A robot's tilting target stands on a welded steel turret that must lift off the deck as one unit. This is the turret's foot. From the middle of the robot's hull, rearward positive, the flat deck runs from -376 to 396 and is 410 mm wide, with M6 nuts 164 mm either side at -352 and 370, and 128 mm either side at -85. Two 4 mm walls, outer faces 314 mm apart, stand on the foot from -57 to 103, and a sloping cover's lower edge at 331. A removable front cover closes on a rubber seal that is glued to the foot from -301 to -289. A plug rises from the deck at 150, 70 mm to one side. A motor driver and a resistor need four standoffs in a row at -178. A 200 N push on the target acts 700 mm above the deck. Rain gets in; 40 a year.

The foot is 4 mm S235, the same steel and thickness as the walls, so it welds to them easily. It measures 356 x 748 mm, inside the deck's flat, and takes all six nuts. The push makes 140 N m. Over the 160 mm length of the walls that lifts their front with about 875 N, so the middle pair of screws sits just ahead of them, at -85, and the thin plate has little lever to bend on. Most of the inside is cut away: the windows take 5.1 of 8.4 kg and leave the deck's plug free. A 28 mm strip stays between two windows to carry the driver and resistor. Everything is laser-cut in one pass, and powder coating after welding keeps off the rain.

CAD program (OpenSCAD, mm):

```openscad
// Turret base.

$fn = 96;

CLEAR_6 = 6.6;
STANDOFF_HOLE_4 = 7.1;
BASE_X = 178;
BASE_FRONT = -365;
BASE_REAR = 383;
BASE_T = 4;
BASE_WINDOWS = [[292, -55, 322], [226, -162, 0], [292, -285, -190]];  // width, front and rear
BASE_SCREWS = [for (p = [[164, -352], [164, 370], [128, -85]], s = [1, -1]) [s * p[0], p[1]]];
TILT_DRIVER_W = 90;
BRAKING_RESISTOR_W = 50;
DRIVER_AT = [-60, -178];
RESISTOR_AT = [60, -178];
TURRET_UNITS = [[TILT_DRIVER_W, DRIVER_AT], [BRAKING_RESISTOR_W, RESISTOR_AT]];

// The screw holes of a bought electronic unit.
function ears(w) = [for (s = [-1, 1]) [s * (w / 2 + 6), 0]];

DRIVER_SCREWS = [for (unit = TURRET_UNITS, ear = ears(unit[0])) unit[1] + ear];

// Circles of one diameter at the given centres.
module circles(diameter, centres) {
    for (c = centres)
        translate(c) circle(d = diameter);
}

// A rounded rectangle, centred across x, from front to rear.
module rounded_rectangle(width, front, rear, r) {
    translate([0, (front + rear) / 2])
        offset(r = r)
            square([width - 2 * r, rear - front - 2 * r], center = true);
}

linear_extrude(height = BASE_T)
    difference() {
        rounded_rectangle(2 * BASE_X, BASE_FRONT, BASE_REAR, 4);
        for (w = BASE_WINDOWS)
            rounded_rectangle(w[0], w[1], w[2], 10);
        circles(CLEAR_6, BASE_SCREWS);
        circles(STANDOFF_HOLE_4, DRIVER_SCREWS);
    }
```
